Stub axle for one driven wheel of a skid-steered carrier. The datum is the face against which the wheel hub seats; plus is outward.

- Hub: bore 25, 32 long, keyed, clamped by an M10 end screw. Wheel centre at +21, tyre radius 165.
- Outer bearing: ring bore 25, from -3.2 to -37.3, centre at -23. A 30 mm seal sleeve follows to -67.3.
- Sprocket against the sleeve: bore 25, 8 mm key centred at -80.5, with a dog-point screw at the same place, 90° to one side or the other of the key. Chain at -70 or -91.
- Inner bearing: ring from -113.7 to -147.8, centre at -128. The axle must not pull out of it, and must end before -154, where a battery drawer passes.
- Wheel load 900 N on bumps, 320 N sideways at the ground, torque 122 N m, chain pull 2.1 kN.
- Damp. 800 a year.

Bearings, hub and sprocket all have 25 mm bores, so the question is whether 25 mm is strong enough. At the sprocket's keyway the wheel gives about 53 N m of bending and the chain 55 N m at a right angle to it, 76 together. With the keyway cut, that is about 61 MPa, and the torque adds 44 MPa of shear. C45 carries this with room for the notches.

A 32 mm collar fills the 3.2 mm between bearing ring and hub, and takes side thrust from the wheel. Inside, a circlip groove of 23.9 mm lies 0.7 mm behind the inner ring. The axle ends at -152.

Both keyways are 8 x 25 mm and 4 mm deep, in line. Two dimples, on opposite sides, let the same axle take its sprocket either way round. The hub end stops 0.5 mm inside the hub, so the end screw clamps the hub and not the shaft. Both ends are tapped M10.

It is turned, milled, then ground on the seats, and zinc plated.

The part in CadQuery (millimetres):

```python
"""Axle. z runs outward along it from the carrier's middle plane, so the hub's seat, which is the brief's datum, lies at z = HUB_Y = 224."""

import math
import cadquery as cq

HULL_Y = 175
AXLE_D = 25
COLLAR_D = 32
FIT = 0.02
UCF_TOP = 35.8
UCF_RING_L = 34.1
RACE_L = 30
CIRCLIP_D = 23.9
CIRCLIP_SLOT = 1.3
CIRCLIP_EDGE = 2.2
CIRCLIP_PLAY = 0.7
HOLDER_T = 10
RAIL_Y = 112
OUTER_Y = HULL_Y + HOLDER_T
CIRCLIP_Y = RAIL_Y - UCF_TOP - CIRCLIP_PLAY - CIRCLIP_SLOT
INNER_END_Y = CIRCLIP_Y - CIRCLIP_EDGE
COLLAR_Y = OUTER_Y + UCF_TOP
HUB_Y = 224
HUB_L = 32
DRAW = 0.5  # a shaft ends this far inside what its end screw clamps
AXLE_KEY = (8, 7, 25, 4, 3.3)  # DIN 6885: width, height, length, depth in shaft, depth in hub
END_THREAD, END_DRILL, END_CHAMFER, TAP_DRILL = 25, 30, 1, {3: 2.5, 6: 5, 8: 6.8, 10: 8.5}  # the shafts' ends
TOOTH_W = 5.3
DRIVE_L = 21
RACE_Y = COLLAR_Y - UCF_RING_L - RACE_L  # the sleeve's end is the axle sprocket's shoulder
FRONT_CHAIN_Y = RACE_Y - TOOTH_W / 2  # the front wheel's chain on the right side; on the left the two chains change places
REAR_CHAIN_Y = FRONT_CHAIN_Y - DRIVE_L
SPROCKET_KEY_Y = (REAR_CHAIN_Y + FRONT_CHAIN_Y) / 2
DIMPLE_D = 4.5
DIMPLE_DEEP = 2.5
BOTH = (-1, 1)


def tan(angle):
    return math.tan(math.radians(angle))


def turned(*profile):
    """A solid of revolution about z, from corners (radius, height)."""
    return cq.Workplane("XZ").polyline(profile).close().revolve(360, (0, 0), (0, 1))


def key_seat(diameter, key, z):
    """The room for a parallel key whose middle lies at z."""
    return cq.Workplane("YZ", origin=(diameter / 2 - key[3], 0, z)).slot2D(key[2], key[0], 90).extrude(key[1])


def shaft(steps, thread):
    """A stepped shaft from rows (diameter, from, to), with a chamfer and a tapped centre hole at both ends."""
    start, end, core = steps[0][1], steps[-1][2], TAP_DRILL[thread]
    part = cq.Workplane("XY")
    for diameter, low, high in steps:
        part = part.copyWorkplane(cq.Workplane("XY", origin=(0, 0, low))).circle(diameter / 2).extrude(high - low)
    part = part.faces("<Z or >Z").edges().chamfer(END_CHAMFER)
    hole = turned((0, 0), (thread / 2 + END_CHAMFER, 0), (thread / 2, END_CHAMFER / tan(30)), (thread / 2, END_THREAD), (core / 2, END_THREAD), (core / 2, END_DRILL), (0, END_DRILL + core / 2 / tan(59)))
    part = part.cut(hole.translate((0, 0, start)))
    return part.cut(hole.rotate((0, 0, 0), (1, 0, 0), 180).translate((0, 0, end)))


AXLE_STEPS = ((AXLE_D - FIT, INNER_END_Y, COLLAR_Y), (COLLAR_D, COLLAR_Y, HUB_Y), (AXLE_D - FIT, HUB_Y, HUB_Y + HUB_L - DRAW))
AXLE_KEYS_Y = (SPROCKET_KEY_Y, HUB_Y + HUB_L / 2)


def make_washer(bore, outside, thick):
    return cq.Workplane("XY").circle(outside / 2).circle(bore / 2).extrude(thick)


groove = make_washer(CIRCLIP_D, COLLAR_D, CIRCLIP_SLOT)
dimple = turned((0, 0), (DIMPLE_D / 2, 0), (DIMPLE_D / 2, DIMPLE_DEEP), (0, DIMPLE_DEEP + DIMPLE_D / 2 / tan(59)))
axle = shaft(AXLE_STEPS, 10)
for y in AXLE_KEYS_Y:
    axle = axle.cut(key_seat(AXLE_D, AXLE_KEY, y))
axle = axle.cut(groove.translate((0, 0, CIRCLIP_Y)))
for s in BOTH:  # one for a front sprocket, one for a rear one
    axle = axle.cut(dimple.rotate((0, 0, 0), (1, 0, 0), 90 * s).translate((0, s * AXLE_D / 2, SPROCKET_KEY_Y)))

result = axle
```
